Two bearings carry an overhung gear in a robot's elbow, and something has to hold them apart.
- Both are angular contact bearings, 50 × 72 × 12, mounted back to back in one plain 72 mm bore.
- The facing sides of their outer rings must stay 30 mm apart.
- A nut on the 50 mm shaft draws the inner rings together to preload the pair, so nothing may touch the inner rings or the balls' cage. Keep outside 65 mm diameter.
- Preload and gear forces press on it with up to 3.4 kN along the axis.
- It has to slide in by hand after the first bearing.
- It stands still in the bore, sheltered and lightly greased.
- One in each robot, 300 a year.

The part is a plain sleeve, 30 mm long, that touches only the outer rings. Its outside is 71.9 mm, 0.1 less than the bore, so it drops in by hand and still lies straight. The bore is 66 mm, which keeps it off cages and inner rings and leaves a wall of just under 3 mm.

Between its 0.5 mm chamfers that ring has 420 mm² of end face, so 3.4 kN presses it at about 8 MPa. Strength isn't an issue. What matters is that it doesn't shorten under preload, and steel does that better than aluminium at the same wall. I turn it from C45 tube, which leaves little to cut away. It needs no hardening, as nothing slides on it.

The model, in OpenSCAD:

```openscad
// J5 spacer.

$fn = 192;

EDGE = 0.5;

B71910 = [50, 72, 12];
J5_SPACER_L = 30;
J5_SPACER_OD = B71910[1] - 0.1;
J5_SPACER_ID = 66;

// A half section with its square outside corners broken.
module half_section(inner, outer, length) {
    wall = (outer - inner) / 2;
    translate([inner / 2, 0])
        hull() {
            translate([0, EDGE])
                square([wall, length - 2 * EDGE]);
            translate([EDGE, 0])
                square([wall - 2 * EDGE, length]);
        }
}

rotate_extrude()
    half_section(J5_SPACER_ID, J5_SPACER_OD, J5_SPACER_L);
```
